- Near the rear edge of a model aircraft's left wing, the upper skin slopes down towards the lower one. This piece joins the two there and holds their distance.
- Datum: x outwards from the wing's middle, y aft, z up from the lower skin's upper face.
- The lower skin is flat. Its rear edge runs from y = 151.5 at x = 0 to y = 108 at x = 330, where the skin ends.
- The upper skin's underside falls 8° towards the rear. It is 5 mm above the lower skin along a straight line from (0, 153.1) to (330, 99).
- Load: at worst the wing half's whole 20 N passes between the skins.
- The wing must stay light at its rear, where mass upsets the balance.
- Yearly need: 200.

The skins are exactly one thickness of 5 mm foam board apart along the given line. A flat strip of that board, with its rear edge on the line, therefore fits without any bevel. Over the first 50 mm it overhangs the lower skin, by 1.6 mm at most.

The strip is 330 mm long, the full length of the lower skin, and 8 mm wide fore and aft. Even with all 20 N on it, the pressure is 20/(330 x 8) = 0.008 MPa, so strength does not set the width.

At its front edge the upper skin has risen by 8 x tan 8° = 1.1 mm. A bead of glue fills that wedge. A wider strip would add mass at the rear and leave a deeper wedge to fill.

CAD program (build123d, mm):

```python
"""Left spacer. Here z counts from the aircraft's belly, so the lower skin's upper face lies at z = 17."""

from math import radians, tan
from build123d import *

BOARD = 5  # foam core between two kraft papers
HALF_SPAN = 380
WING_Z = 12  # flat underside
LEADING_EDGE = (-0.5, 5)
CREASES = ((24, 17), (44.5, 37), (89, 63))
TRAILING_EDGE = (207, 136.5)
NOSE_CORNER_Z = 24  # where the front facet, drawn on, meets the leading edge
FACET_SLOPES = (22, 6, 0, -8)
LOWER_SKIN_X = 330  # beyond it the upper skin alone forms the tip
SPACER_W = 8
WING_FLOOR = WING_Z + BOARD


def outline(*corners):
    """A face through corners (u, v) or (u, v, radius)."""
    with BuildSketch() as sketch:
        with BuildLine():
            Polyline(*[corner[:2] for corner in corners], close=True)
        make_face()
        for u, v, *radius in corners:
            if radius and radius[0]:
                fillet(sketch.vertices().sort_by_distance((u, v, 0))[0], radius[0])
    return sketch.sketch


def swept(line, x):
    """The y of a spanwise line at station x."""
    return line[0] + (line[1] - line[0]) * x / HALF_SPAN


def wing_corners(x):
    """The upper surface at station x, from the nose corner over the creases to the trailing edge."""
    corners = [Vector(x, swept(LEADING_EDGE, x), NOSE_CORNER_Z)]
    for line, slope in zip((*CREASES, TRAILING_EDGE), FACET_SLOPES):
        y = swept(line, x)
        corners.append(Vector(x, y, corners[-1].Z + (y - corners[-1].Y) * tan(radians(slope))))
    return corners


ROOT, TIP = wing_corners(0), wing_corners(HALF_SPAN)
FACETS = [Plane(a, x_dir=b - a, z_dir=(b - a).cross(c - a)) for a, b, c in zip(ROOT, TIP, ROOT[1:])]
REAR_FACET = FACETS[-1]


def height_on(plane, x, y):
    return plane.origin.Z - (plane.z_dir.X * (x - plane.origin.X) + plane.z_dir.Y * (y - plane.origin.Y)) / plane.z_dir.Z


def spacer_corners():
    """The strip lies where the skins are one board apart; the glue's bead fills the slope ahead of its rear edge."""
    seat = REAR_FACET.offset(-BOARD)
    rear = lambda x: (WING_FLOOR + BOARD - height_on(seat, x, 0)) / tan(radians(FACET_SLOPES[-1]))
    return [(x, rear(x) - ahead) for x, ahead in ((0, 0), (0, SPACER_W), (LOWER_SKIN_X, SPACER_W), (LOWER_SKIN_X, 0))]


with BuildPart() as spacer:
    with BuildSketch(Plane.XY.offset(WING_FLOOR)):
        add(outline(*spacer_corners()))
    extrude(amount=BOARD)

result = spacer.part
```
